The hollow aluminium beam of a gantry stage is open at both ends, and each end needs closing against dust, fingers and loose cables. Seen from the end, with the front lower corner as datum, the beam is 150 mm deep up to a height of 90 mm, and its front 80 mm go on up to 190 mm. M4 threads 9 mm deep lie in its walls at (18, 183), (73, 183), (18, 98), (14, 7) and (143, 7). The beam is set down on a saddle at each end with its caps already on; the saddle's top is level with the beam's underside and reaches 3 mm past its end. The cap carries no load but a knock in handling, and moves with the beam at up to 1.6 g. 60 a year, the same part for both ends.

A flat plate to the beam's own outline, but a little short at the foot, is all this needs. At 60 a year I laser it from sheet, with no bends. Being flat, it turns over to fit the other end, so there is no left and right part.

I choose 3 mm 6061-T6, anodised. It stays flat between screws that are up to 190 mm apart and shrugs off a knock. The weight is 21,300 mm² × 3 mm × 2.7 g/cm³ = 173 g, little enough on a beam that has to be flung about. The same sheet in steel would be three times that.

The corners are rounded to 1.5 mm, because people reach past the beam's ends. Five 4.5 mm holes take the M4 screws; an M4x10 then goes 7 mm into the beam's 9 mm threads. One more 4.5 mm hole, at (62, 166), vents the top cell.

The lower edge stops 0.5 mm above the beam's underside, because the saddle reaches right under the cap. An M4 screw has 0.25 mm of play each way in its 4.5 mm hole, so a cap level with the beam could hang that far down and hold the beam off its seat. The 0.5 mm takes up that play and leaves 0.25 mm for errors in the holes' places.

The part in FreeCAD (millimetres):

```python
"""Beam cap. Y runs to the rear and Z up; the beam's front lower corner is at Y -90, Z 0."""

import FreeCAD as App
import Part
from FreeCAD import Vector

CLEARANCE = {3: 3.4, 4: 4.5, 5: 5.5, 6: 6.6}
BEAM_H = 190
CAP_T = 3
CAP_FOOT = 0.5  # above the beam's underside, so that a cap hanging low on its screws stays clear of the saddle
BEAM_FRONT, BEAM_BACK, LEDGE_BACK, LEDGE_H = -90, -10, 60, 90
CAP_HOLES = [(-72, 183), (-17, 183), (-72, 98), (-76, 7), (53, 7)]
CAP_VENT, CAP_VENT_D = (-28, 166), 4.5
BEAM_OUTLINE = [(BEAM_FRONT, 0), (LEDGE_BACK, 0), (LEDGE_BACK, LEDGE_H), (BEAM_BACK, LEDGE_H), (BEAM_BACK, BEAM_H), (BEAM_FRONT, BEAM_H)]

side = [Vector(-CAP_T / 2, y, max(z, CAP_FOOT)) for y, z in BEAM_OUTLINE]
cap = Part.Face(Part.makePolygon(side + side[:1])).extrude(Vector(CAP_T, 0, 0))
cap = cap.makeFillet(1.5, [e for e in cap.Edges if e.BoundBox.XLength > CAP_T / 2])

holes = [(y, z, CLEARANCE[4]) for y, z in CAP_HOLES] + [(*CAP_VENT, CAP_VENT_D)]
for y, z, d in holes:
    cap = cap.cut(Part.makeCylinder(d / 2, CAP_T + 2, Vector(-CAP_T / 2 - 1, y, z), Vector(1, 0, 0)))

result = cap
Part.show(result)
```
